In each side of a curtain robot this block slides 25 mm down a steel channel and carries a sprung hook rod. Measured out from the robot's middle and up from its base, with the block at the top: the channel is 23.8 mm wide inside, its web's face is at 23.7, and a cover lies at 33.4. The rod's 6 mm boss rises at 28 mm out and lifts by 6 mm. Below it the rod's head, 7.8 mm wide, reaches from 65.7 to 71.2, and the block stops it at both ends of the lift. Two springs at ±6.85 mm, 4.5 mm across and 16.2 mm long when free, are fitted at 15 mm and push up at height 74.6 with up to 9.6 N each. A knob of 5.8 × 10.4 mm at height 59.1 is pressed in by 1.6 mm. Its side tabs, 7.8 mm across and 2.4 mm high at height 61, end its way out against the block at 28.5. A locking strip 0.6 mm thick, 2.2 mm deep at its ends, crosses the full width at 56.6, moves 1.3 mm inward and holds the block down. Everything is loaded from behind, where a separate lid closes it. Required: 200,000 a year.

The block slides on steel without grease, so it is moulded in acetal. At 23.4 mm it has 0.2 mm a side in the channel. It is gated at the foot of a side wall, clear of the running faces.

It is a box open at the back, with 1.3 mm walls and a 1.2 mm front, so one core forms the inside and the parts drop in the same way.

Shoulders at height 74.6 take the springs. Ramps at their back edges, 2.5 mm long and 1.5 mm high, squeeze the springs from 16.2 to 15 mm as the rod goes in, so no tool has to hold them.

A tube in the middle guides the knob. Slits through tube and side walls hold the locking strip; each wall bears 9.6 N on 1.3 × 2.2 mm, about 3.4 MPa. The top has a U-shaped slot for the boss, open to the back. Windows in the side walls catch the lid's snaps.

CAD program (build123d, mm):

```python
"""Carriage: the sliding block.

Outward from the robot's middle is -y, z is up from its base, and x runs across the channel.
The pawl is the locking strip, and the cover is the lid at the back.
"""

from build123d import *

DRAFT = 0.6
KNOB_TRAVEL = 1.6
HOOK_Y = 28
ROD_D = 6
HEAD_SPAN = (65.7, 71.2)
FLOOR_Z, FLOOR_HALF = 78.5, 7.7
CARRIAGE_HALF, CARRIAGE_BOTTOM, CARRIAGE_WALL, SHOULDER_Z = 11.7, 52.5, 1.3, 74.6
CARRIAGE_BACK, COVER_FRONT, CARRIAGE_FLOOR, CARRIAGE_FRONT = 23.9, 24.9, 31.9, 33.1
SHOULDER_TOP, SHOULDER_RAMP = 77.2, (2.5, 1.5)  # the ramp's run and rise
COVER_SNAP_Z, COVER_SNAP_WIDTH, COVER_CATCH, COVER_PAD = 61, 4, 29.8, 25.7
KNOB_Z = 59.1
KNOB_SIZE = (5.8, 10.4)
KNOB_CORNER = 2
KNOB_BACK = COVER_PAD + KNOB_TRAVEL
TAB_Z = 61
TAB_THICK = 1.2
TAB_LENGTH = 2.4
PAWL_SHEET = 0.6
PAWL_Z = 56.6
PAWL_TIP = (27.5, 29.7)
PAWL_IDLE, PAWL_SLIT = 0.3, 1.1  # the knob's way until it meets the pawl, and the slits that the pawl lies in
SIDES = (1, -1)


def across(x):
    """The plane at x, facing +x; a sketch on it has y and z."""
    return Plane.YZ.offset(x)


def out(y):
    """The plane y out from the middle, facing away from it; a sketch on it has x and z."""
    return Plane.XZ.offset(y)


def level(z):
    return Plane.XY.offset(z)


def span(us, vs, radius=0, mode=Mode.ADD):
    """A rectangle between two pairs of coordinates, in the open sketch."""
    with Locations((sum(us) / 2, sum(vs) / 2)):
        size = abs(us[1] - us[0]), abs(vs[1] - vs[0])
        RectangleRounded(*size, radius, mode=mode) if radius else Rectangle(*size, mode=mode)


def about(middle, size):
    return middle - size / 2, middle + size / 2


def hand(side, values):
    return [side * v for v in values]


def polygon(points, mode=Mode.ADD):
    """A polygon through the points, in the open sketch, whichever way round they run."""
    twice_area = sum(a[0] * b[1] - a[1] * b[0] for a, b in zip(points, points[1:] + points[:1]))
    Polygon(*(points if twice_area > 0 else points[::-1]), align=None, mode=mode)


def symmetric(points):
    return points + [(-u, v) for u, v in reversed(points)]


def knob_outline(grow=0.0):
    with Locations((0, KNOB_Z)):
        RectangleRounded(KNOB_SIZE[0] + 2 * grow, KNOB_SIZE[1] + 2 * grow, KNOB_CORNER + grow)


def carriage_room():
    """What the core hollows out of the carriage from behind."""
    wall, inner, tube = CARRIAGE_WALL, CARRIAGE_HALF - CARRIAGE_WALL, KNOB_SIZE[0] / 2 + CARRIAGE_WALL
    with BuildPart() as room:
        with BuildSketch(out(COVER_FRONT)):
            polygon(symmetric([(tube, HEAD_SPAN[0]), (tube, CARRIAGE_BOTTOM + wall), (inner, CARRIAGE_BOTTOM + wall), (inner, SHOULDER_Z), (tube, SHOULDER_Z), (tube, FLOOR_Z - wall)]))
        extrude(amount=CARRIAGE_FLOOR - COVER_FRONT, taper=DRAFT)
        with BuildSketch(out(COVER_FRONT)):
            span((-inner, inner), (CARRIAGE_BOTTOM - 1, FLOOR_Z + 1))
        extrude(amount=-2)
        # ramps under the shoulders, which squeeze the preload springs as the rod goes in
        with BuildSketch(across(0)):
            run, rise = SHOULDER_RAMP
            polygon([(-COVER_FRONT, SHOULDER_Z + rise), (-COVER_FRONT - run, SHOULDER_Z - 0.05), (-COVER_FRONT, SHOULDER_Z - 0.05)])
        extrude(amount=inner - 0.05, both=True)
        # slits that the pawl drops into, through the side walls and through the knob's guide
        for half, end in ((CARRIAGE_HALF + 1, PAWL_TIP[1] + PAWL_IDLE), (tube + 1, CARRIAGE_FLOOR)):
            with BuildSketch(out(CARRIAGE_BACK)):
                floor = PAWL_Z - PAWL_SHEET / 2 - 0.08
                span((-half, half), (floor, floor + PAWL_SLIT + 0.1))
            extrude(amount=end - CARRIAGE_BACK, taper=DRAFT)
        # grooves for the knob's tabs
        with BuildSketch(out(COVER_FRONT)):
            span(about(0, 2 * tube + 1), about(TAB_Z, TAB_LENGTH + 0.8))
        extrude(amount=KNOB_BACK + TAB_THICK - COVER_FRONT, taper=DRAFT)
        # the rod's way through the top
        with BuildSketch(level(FLOOR_Z - wall - 0.3)):
            r = ROD_D / 2 + 0.15
            with Locations((0, -HOOK_Y)):
                Circle(r)
            polygon(symmetric([(r, -HOOK_Y), (r + 0.05, -COVER_FRONT + 0.5)]))
        extrude(amount=wall + 1)
    return room.part


def carriage_openings():
    """What the cavity's steel cuts into the carriage from the front."""
    with BuildPart() as openings:
        with BuildSketch(out(CARRIAGE_FRONT)):
            for side in SIDES:
                span(hand(side, (CARRIAGE_HALF - CARRIAGE_WALL - 1.4, CARRIAGE_HALF + 1)), about(COVER_SNAP_Z, COVER_SNAP_WIDTH + 0.6))
        extrude(amount=COVER_CATCH - CARRIAGE_FRONT, taper=1)
        # the shoulders are cored out ahead of their ramps
        with BuildSketch(out(CARRIAGE_FRONT)):
            for side in SIDES:
                span(hand(side, (KNOB_SIZE[0] / 2 + 2 * CARRIAGE_WALL, CARRIAGE_HALF + 1)), (SHOULDER_Z + CARRIAGE_WALL, SHOULDER_TOP + 0.2))
        extrude(amount=COVER_FRONT + SHOULDER_RAMP[0] - CARRIAGE_FRONT, taper=DRAFT)
    return openings.part


def knob_guide():
    with BuildPart() as guide:
        with BuildSketch(out(COVER_FRONT)):
            knob_outline(0.2)
        extrude(amount=CARRIAGE_FRONT - COVER_FRONT, taper=DRAFT)
    return guide.part


with BuildPart() as carriage:
    with BuildSketch(out(CARRIAGE_BACK)):
        polygon(symmetric([(CARRIAGE_HALF, CARRIAGE_BOTTOM), (CARRIAGE_HALF, SHOULDER_TOP - 0.5), (CARRIAGE_HALF - 0.5, SHOULDER_TOP), (FLOOR_HALF, SHOULDER_TOP), (FLOOR_HALF, FLOOR_Z)]))
    extrude(amount=CARRIAGE_FRONT - CARRIAGE_BACK, taper=DRAFT)
    add(carriage_room(), mode=Mode.SUBTRACT)
    add(carriage_openings(), mode=Mode.SUBTRACT)
    add(knob_guide(), mode=Mode.SUBTRACT)

result = carriage.part
```
